An engraver's carriage runs inside its housing and its arm outside. This part joins the two through a slot in the hood.

Datum: the rear face of the carriage plate, on the part's centre line, at the lowest screw row; in mm.

- Carriage plate, in front: M5 screws from the front at x ±9, heights 0 and 22; 4 mm dowels at x 0, same heights. The plate ends at height 31.
- Arm block, behind: M5 screws from the rear at x ±9, heights 49 and 61; dowels at x 0. Its pocket is 33 wide and ends at height 72.
- Slot: from 1.5 in front of the datum face to 13.5 behind it, at height 38 to 40.
- Loads: 5 N sideways at the tip, 278 ahead, where this part may add 0.02 mm; and 50 N down, 332 ahead.
- One a year.

The slot sets the thickness. A 12 mm bar passes with about 1.5 mm free on each side, and 32 mm of width fits the arm block's pocket.

Within that section only the material can add stiffness. The sideways load twists the bar, whose middle is 6 mm behind the datum, with 5 × 284 = 1,420 N mm over the 27 mm between the screw groups. In steel that moves the tip by 0.01 mm; in aluminium by 0.03, which is over the limit. I use S355 bright flat bar, sawn to 76 mm and blackened against rust.

Leaning gives 50 × 338 = 16.9 N m. At a screw row, with two 5 mm holes and the 4 mm dowel hole taken off the width, that is 39 MPa.

All eight M5 threads go right through. The dowel holes are 7 mm deep, the lower pair from the front and the upper from behind. Each pair is one round hole and one slot, so that small errors in spacing don't jam the dowels.

CAD program (build123d, mm):

```python
"""Web. The brief's datum lies at x 0, y 137.53, z 112 here; y runs to the rear and z up."""

from typing import NamedTuple
from build123d import *

RIGHT = (1, 0, 0)
FRONT = (0, -1, 0)
BACK = (0, 1, 0)
UP = (0, 0, 1)
SIDES = (-1, 1)
PITCH = {1.6: 0.35, 2: 0.4, 2.5: 0.45, 3: 0.5, 4: 0.7, 5: 0.8, 6: 1, 8: 1.25, 18: 1}
CORE = {1.6: 1.25, 2: 1.6, 2.5: 2.05, 3: 2.5, 4: 3.3, 5: 4.2, 6: 5, 8: 6.8, 18: 17}
DOWEL_FIT = 0.02  # a dowel's holes are reamed this much under in one piece, and over in the other
DOWEL_SLOT = 0.6  # the second hole of each pair is a slot, this much longer than wide
LEAD_IN = 0.4  # the chamfer at the mouth of each reamed or bored seat
SHAFT_Y = 114
BUSH_AXIS = 15
PLATE_T = 9.53
PLATE_Y = SHAFT_Y + BUSH_AXIS
RIB_Y = PLATE_Y - 1
WEB_W = 32
WEB_T = 12
WEB_Z = (104, 180)
WEB_PITCH = 18
WEB_Y = RIB_Y + PLATE_T
WEB_BACK = WEB_Y + WEB_T
WEB_LOW_Z, WEB_HIGH_Z = (112, 134), (161, 173)


class Bore(NamedTuple):
    """A hole: its mouth, its way in, and the depth of its full diameter. size: its thread or reamed diameter, over length.
    across: the way in which a slot is longer."""

    at: tuple
    along: tuple
    d: float
    depth: float
    kind: str = "plain"
    size: float = 0
    length: float = 0
    blind: bool = False
    across: tuple = None


def tapped(m, length, along, places, blind=False):
    return [Bore(at, along, CORE[m], length + blind * 3 * PITCH[m], "tap", m, length, blind) for at in places]


def reamed(d, length, along, places, blind=False):
    return [Bore(at, along, round(d - 0.2, 1), length + 0.5 * blind, "ream", d, length, blind) for at in places]


def locating(d, length, along, places, blind=False):
    """For a pair of dowels: a round hole, and a slot that points at it."""
    hole, other = reamed(d + DOWEL_FIT, length, along, places, blind)
    return [hole, other._replace(kind="slot", across=tuple((Vector(other.at) - Vector(hole.at)).normalized()))]


def dowel_slot(hole):
    for width, depth, taper in ((hole.size, hole.length, 0), (hole.size + 2 * LEAD_IN, LEAD_IN, 45)):
        with BuildSketch(Plane(hole.at, x_dir=hole.across, z_dir=hole.along)) as sketch:
            SlotCenterToCenter(DOWEL_SLOT, width)
        extrude(sketch.sketch, amount=depth, taper=taper, mode=Mode.SUBTRACT)


def drill(*groups):
    """Cuts the holes in the part that is being built."""
    low = (Align.CENTER, Align.CENTER, Align.MIN)
    for hole in (hole for group in groups for hole in group):
        if hole.kind == "slot":
            dowel_slot(hole)
        with Locations(Plane(hole.at, z_dir=hole.along)):
            if hole.kind == "sink":
                Cone(hole.size / 2, hole.d / 2, hole.length, align=low, mode=Mode.SUBTRACT)
            elif hole.kind in ("tap", "ream", "counterbore"):
                Cylinder(hole.size / 2, hole.length, align=low, mode=Mode.SUBTRACT)
            Cylinder(hole.d / 2, hole.depth, align=low, mode=Mode.SUBTRACT)
            if hole.kind in ("ream", "seat"):
                r = max(hole.d, hole.size) / 2
                Cone(r + LEAD_IN, r - LEAD_IN, 2 * LEAD_IN, align=low, mode=Mode.SUBTRACT)
            if hole.blind:
                with Locations((0, 0, hole.depth)):
                    Cone(hole.d / 2, 0, 0.3 * hole.d, align=low, mode=Mode.SUBTRACT)


def box(a, b, r=0):
    """The corners of a rectangle over two spans, rounded by r."""
    return [(a[0], b[0], r), (a[1], b[0], r), (a[1], b[1], r), (a[0], b[1], r)]


def span(middle, size):
    return middle - size / 2, middle + size / 2


def outline(plane, corners):
    """A sketch through corners (a, b) or (a, b, radius)."""
    with BuildSketch(plane) as sketch:
        Polygon(*[c[:2] for c in corners], align=None)
        for a, b, *r in corners:
            if any(r):
                fillet(sketch.vertices().sort_by_distance((a, b, 0))[0], r[0])
    return sketch.sketch


def prism(axis, corners, start, end, mode=Mode.ADD):
    """Extrudes corners along an axis: (y, z) along x, (x, z) along y, (x, y) along z."""
    plane, way = {"x": (Plane.YZ.offset(start), RIGHT), "y": (Plane.XZ.offset(-start), BACK), "z": (Plane.XY.offset(start), UP)}[axis]
    extrude(outline(plane, corners), amount=end - start, dir=way, mode=mode)


WEB_SCREW_HOLES = tapped(5, WEB_T, BACK, [(s * WEB_PITCH / 2, WEB_Y, z) for s in SIDES for z in WEB_LOW_Z + WEB_HIGH_Z])
WEB_LOW_DOWEL_HOLES = locating(4, 7, BACK, [(0, WEB_Y, z) for z in WEB_LOW_Z], blind=True)
WEB_HIGH_DOWEL_HOLES = locating(4, 7, FRONT, [(0, WEB_BACK, z) for z in WEB_HIGH_Z], blind=True)

with BuildPart() as web:
    prism("z", box(span(0, WEB_W), (WEB_Y, WEB_BACK)), *WEB_Z)
    drill(WEB_SCREW_HOLES, WEB_LOW_DOWEL_HOLES, WEB_HIGH_DOWEL_HOLES)

result = web.part
```
